A box for 150 mm wafers needs a soft wall on each side of its square pocket. This piece is one of two opposite walls. Heights are from the pocket floor, distances from the box axis.

- Pocket face: upright, 76.2 mm from the axis. Two shorter linings butt against it near its ends.
- Behind it is the shell, 86.8 mm out at the floor and leaning outward by 1 degree. At height 36.3 mm the shell steps back into a ledge. The lid's lip comes down over the ledge to 36.8 mm and must stay free.
- The top wafer lies at 38.1 mm, and its edge must be guarded.
- The lid's own linings come down to 38.1 mm on all four sides, with inner faces 84.4 mm from the axis. They must not be touched.
- A side blow throws a 2.8 N stack against it.
- Surface resistance 10^4 to 10^11 ohms; -20 to 60 °C; replaceable, no curing.
- 20,000 a year.

The wall has to be higher than the top wafer at the pocket, yet stay under the lip at the shell. A sloping top does both. It starts at 36.3 mm, level with the ledge, and rises at 20 degrees to 40.4 mm at the pocket face, 2.3 mm above the wafer. It passes about 0.7 mm under the lid's lining.

The back follows the shell's 1 degree lean, so the strip is 10.6 mm thick at the foot and 11.2 mm at the ledge, and the pocket face stays upright. All of that room is foam for side blows.

Length is 168 mm. The ends then stand 84 mm from the axis, 0.4 mm inside the lid linings that come down past them.

The material is closed-cell conductive polyethylene foam, bought as tape-backed strip in this section. With one section along its length and square ends, it only needs cutting to length on a band knife, without a die.

CAD program (FreeCAD, mm):

```python
"""Long wall strip, along x. It stands on the pocket floor at z = 0; its pocket face is at y = 0, 76.2 from the box axis, and its back towards +y."""

from math import radians, tan

import FreeCAD as App
import Part
from FreeCAD import Vector

BOX = 180
BASE_H = 49
WALL = 2.5
PANEL = 2.2  # floor of the base and top of the lid
DRAFT = 1
SLOPE = tan(radians(DRAFT))
REBATE_H = 5.5
POCKET = 152.4  # 6 inches square
PAD_T = 5
FLOOR = PANEL + PAD_T
WALL_STRIP_T = BOX / 2 - WALL - REBATE_H * SLOPE - POCKET / 2
WALL_STRIP_H = BASE_H - REBATE_H - FLOOR
STRIP_BEVEL = 20  # their tops rise from the rebate, clear of the lip, to guard the top wafer
LONG_WALL_STRIP = 168  # its ends pass inside the lid strips
length = LONG_WALL_STRIP

foot = WALL_STRIP_T - WALL_STRIP_H * SLOPE
edge = WALL_STRIP_H + WALL_STRIP_T * tan(radians(STRIP_BEVEL))
profile = Part.makePolygon([
    Vector(-length / 2, 0, 0),
    Vector(-length / 2, foot, 0),
    Vector(-length / 2, WALL_STRIP_T, WALL_STRIP_H),
    Vector(-length / 2, 0, edge),
    Vector(-length / 2, 0, 0),
])
strip = Part.Face(profile).extrude(Vector(length, 0, 0))

result = strip
Part.show(result)
```
